When a terminal is laid in the dies of a hand crimper, its barrel must stop at the right depth while its flat tongue passes on out of the back. The stop goes on the flat rear face of the upper jaw, which has two M3 threads, 6 mm apart and 5.5 mm above the die's centre; the closed die reaches 1.2 mm above that centre. Taking the midpoint between the threads as datum, a link plate swings past no nearer than 7 mm on the handle side, and the jaw's nose ends about 7 mm away on the other. The stop feels only a thumb's push along the wire. Screw heads are 5.7 mm across, and 8,000 stops are needed a year.

A light push along the wire needs no more than a flat piece of sheet, so this is 1 mm DC01, pierced and blanked in one tool, then tumbled and blackened. It needs no bend and no hardening.

The lower edge sits 0.4 mm above the die's centre. It covers the top 0.8 mm of the closed die to catch the barrel's end, which is to be tested, and leaves the space below open for the tongue.

The plate is 12.5 mm wide, 6.25 mm to each side of the datum, which clears both the link plate and the nose. It is 8.5 mm high, so the 5.7 mm screw heads bear fully on it. Two 3.2 mm holes pass the M3 screws. Corners of 2.5 mm radius keep it from catching fingers and wire.

The part in FreeCAD (millimetres):

```python
"""Locator. The midpoint between the threads is at x = -15.7, y = 5.5; y = 0 is the die's centre, and the handles lie toward +x."""

import FreeCAD as App
import Part
from FreeCAD import Vector

DIE_X = -15.7
LOCATOR_L, LOCATOR_W, LOCATOR_R, LOCATOR_T, LOCATOR_Y = 12.5, 8.5, 2.5, 1, 0.4  # the barrel butts on it and the tongue passes under it
LOCATOR_SCREWS = [(DIE_X - 3, 5.5), (DIE_X + 3, 5.5)]
LOCATOR_HOLE_D = 3.2

locator = Part.makeBox(LOCATOR_L, LOCATOR_W, LOCATOR_T, Vector(DIE_X - LOCATOR_L / 2, LOCATOR_Y, 0))
upright = [e for e in locator.Edges if abs(e.tangentAt(e.FirstParameter).z) > 0.99]
locator = locator.makeFillet(LOCATOR_R, upright)
for x, y in LOCATOR_SCREWS:
    locator = locator.cut(Part.makeCylinder(LOCATOR_HOLE_D / 2, LOCATOR_T, Vector(x, y, 0)))

result = locator
Part.show(result)
```
